Fifteen disc blades that slit scrap cable from above need a common shaft, which rises against springs when a lump passes. Its 6205 bearings are centred 235 mm either side of the middle. The stack has 30 mm bores and runs from -212 to 200.5 mm: first a crushing sleeve 96.5 mm long, which must not slip and whose bore opens to 32 mm at its mouth, then the 3 mm blades and their spacers, clamped by two KM6 nuts of 7 mm each. A gear of 25 mm bore at -255 to -292 mm brings in about 46 N m, 32 mm outside the bearing, and a sheet 250 mm out limits the other end. A lump can press upward with 3.15 kN, 193 mm from the bearing beside the nuts. Blades are changed with hand tools and a puller in a dusty shed, and 500 shafts are wanted yearly.

A lump bends this shaft most. The bearing beside the nuts then carries 3,150 x 277 / 470 = 1.86 kN, and 1.86 kN x 193 mm = 358 N m. On the 30 mm arbor (2,650 mm³) that is 135 N/mm², for the moment a lump takes to pass. The gear adds little: about 1.3 kN x 32 mm = 42 N m, or 29 N/mm² at the 24.4 mm relief. C45 is enough. The shaft is turned, threaded and keyed, then its seats and arbor are ground.

The stack bears on a collar 38 mm in diameter and 5 mm thick. The 32 mm neck behind it could not hold the sleeve, whose bore is just as wide at its mouth. A 40 mm keyway under the sleeve takes the crushing torque, while the blades are held by the nuts' clamping.

The thread is M30 x 1.5 and the bearing seat beyond it 25 mm, so the whole stack comes off at that end. The seat starts 8 mm before the bearing, to take a loose shoulder ring that a puller can grip. A circlip groove secures the bearing.

The part in FreeCAD (millimetres):

```python
"""Upper blade shaft."""

import math
import FreeCAD as App
import Part
from FreeCAD import Vector

CHAMFER = 1
SMALL_CHAMFER = 0.5
HOUSING_Y = 235
BEARING_BORE = 25
BEARING_W = 15
SHOULDER_Y, SEAT_END_Y, BARREL_Y = HOUSING_Y - BEARING_W / 2, HOUSING_Y + BEARING_W / 2, 212
JOURNAL_D = 25.01
STUB_D = 24.98
ARBOR_D = 30
ARBOR_PLAY = 0.02
NECK_D, NECK_R, COLLAR_D, COLLAR_L = 32, 2, 38, 5
RELIEF_R, RELIEF_DEPTH, CENTRE_D, CENTRE_ANGLE = 1, 0.3, 6.3, 60  # grinding reliefs and centre holes
CIRCLIP_GROOVE, CIRCLIP_SLOT = 23.9, 1.3  # DIN 471 25 x 1.2
SLEEVE_Y = -115.5
STACK_NUT_Y = 200.5
SLEEVE_KEY_Y = (SLEEVE_Y - BARREL_Y) / 2
STACK_THREAD_Y = STACK_NUT_Y - 3
STACK_END_Y = 219.5
THREAD_RELIEF_D, THREAD_RELIEF_W = 27.7, 5  # DIN 76
KEY_W = 8
KEY_H = 7
KEY_DEPTH = 4
KEYWAY_R = 0.5
SHORT_KEY, KEY_L = 32, 40
FREE_END, GEAR_END = 247, 293  # shaft ends
GEAR_KEY_Y = 274
X = Vector(1, 0, 0)
Z = Vector(0, 0, 1)


def at(r, z):
    return Vector(r, 0, z)


def outline(path):
    """Face inside a closed path of points; a (middle, end) pair is an arc."""
    edges = []
    here = path[0]
    for p in path[1:]:
        if isinstance(p, tuple):
            edges.append(Part.Arc(here, p[0], p[1]).toShape())
            here = p[1]
        else:
            edges.append(Part.LineSegment(here, p).toShape())
            here = p
    return Part.Face(Part.Wire(edges))


def bend(r, z, radius, side):
    """Middle of a quarter round about (r, z), on its inner side towards the axis."""
    c = radius * math.sqrt(0.5)
    return at(r - c, z + side * c)


def relief(d, surface_d, shoulder, side):
    """The grinding wheel's run-out, on that side of a shoulder."""
    root = d / 2 - RELIEF_DEPTH
    z = shoulder + side * RELIEF_R
    half = math.sqrt(RELIEF_R**2 - (root + RELIEF_R - surface_d / 2) ** 2)
    return [at(surface_d / 2, z - half), (at(root, z), at(surface_d / 2, z + half))]


def keyway(y, length, d=BEARING_BORE):
    x = d / 2 - KEY_DEPTH
    w = KEY_W / 2
    a = length / 2 - w
    slot = outline([
        Vector(x, -w, y - a),
        Vector(x, -w, y + a),
        (Vector(x, 0, y + length / 2), Vector(x, w, y + a)),
        Vector(x, w, y - a),
        (Vector(x, 0, y - length / 2), Vector(x, -w, y - a)),
    ]).extrude(X * KEY_H)
    floor_edges = [e for e in slot.Edges if e.CenterOfMass.x < x + 0.01]
    return slot.makeFillet(KEYWAY_R, floor_edges)


cone = CENTRE_D / 2 / math.tan(math.radians(CENTRE_ANGLE / 2))
stub, journal, neck, collar = STUB_D / 2, JOURNAL_D / 2, NECK_D / 2, COLLAR_D / 2
arbor_d = ARBOR_D - ARBOR_PLAY
arbor, thread = arbor_d / 2, ARBOR_D / 2
near, far = -BARREL_Y - COLLAR_L, -BARREL_Y
thread_root = THREAD_RELIEF_D / 2
relief_start = STACK_THREAD_Y - THREAD_RELIEF_W

profile = [
    # gear end, with its centre hole, and bearing seat
    at(0, -GEAR_END + cone),
    at(CENTRE_D / 2, -GEAR_END),
    at(stub - CHAMFER, -GEAR_END),
    at(stub, -GEAR_END + CHAMFER),
    at(stub, -SEAT_END_Y),
    at(journal, -SEAT_END_Y),
    *relief(BEARING_BORE, JOURNAL_D, -SHOULDER_Y, -1),
    at(journal, -SHOULDER_Y),
    # neck and collar
    at(neck - SMALL_CHAMFER, -SHOULDER_Y),
    at(neck, -SHOULDER_Y + SMALL_CHAMFER),
    at(neck, near - NECK_R),
    (bend(neck + NECK_R, near - NECK_R, NECK_R, 1), at(neck + NECK_R, near)),
    at(collar - SMALL_CHAMFER, near),
    at(collar, near + SMALL_CHAMFER),
    at(collar, far - SMALL_CHAMFER),
    at(collar - SMALL_CHAMFER, far),
    # arbor
    at(arbor, far),
    *relief(ARBOR_D, arbor_d, far, 1),
    at(arbor, relief_start),
    # thread relief and thread
    at(thread_root + RELIEF_R, relief_start),
    (bend(thread_root + RELIEF_R, relief_start + RELIEF_R, RELIEF_R, -1), at(thread_root, relief_start + RELIEF_R)),
    at(thread_root, STACK_THREAD_Y - RELIEF_R),
    (bend(thread_root + RELIEF_R, STACK_THREAD_Y - RELIEF_R, RELIEF_R, 1), at(thread_root + RELIEF_R, STACK_THREAD_Y)),
    at(thread, STACK_THREAD_Y),
    at(thread, STACK_END_Y - CHAMFER),
    at(thread - CHAMFER, STACK_END_Y),
    # bearing seat, circlip's groove and free end
    at(journal, STACK_END_Y),
    *relief(BEARING_BORE, JOURNAL_D, STACK_END_Y, 1),
    at(journal, SEAT_END_Y),
    at(CIRCLIP_GROOVE / 2, SEAT_END_Y),
    at(CIRCLIP_GROOVE / 2, SEAT_END_Y + CIRCLIP_SLOT),
    at(stub, SEAT_END_Y + CIRCLIP_SLOT),
    at(stub, FREE_END - CHAMFER),
    at(stub - CHAMFER, FREE_END),
    at(CENTRE_D / 2, FREE_END),
    at(0, FREE_END - cone),
    at(0, -GEAR_END + cone),
]

bar = outline(profile).revolve(Vector(0, 0, 0), Z, 360)
bar = bar.cut(keyway(-GEAR_KEY_Y, SHORT_KEY))
bar = bar.cut(keyway(SLEEVE_KEY_Y, KEY_L, ARBOR_D))

result = bar
Part.show(result)
```
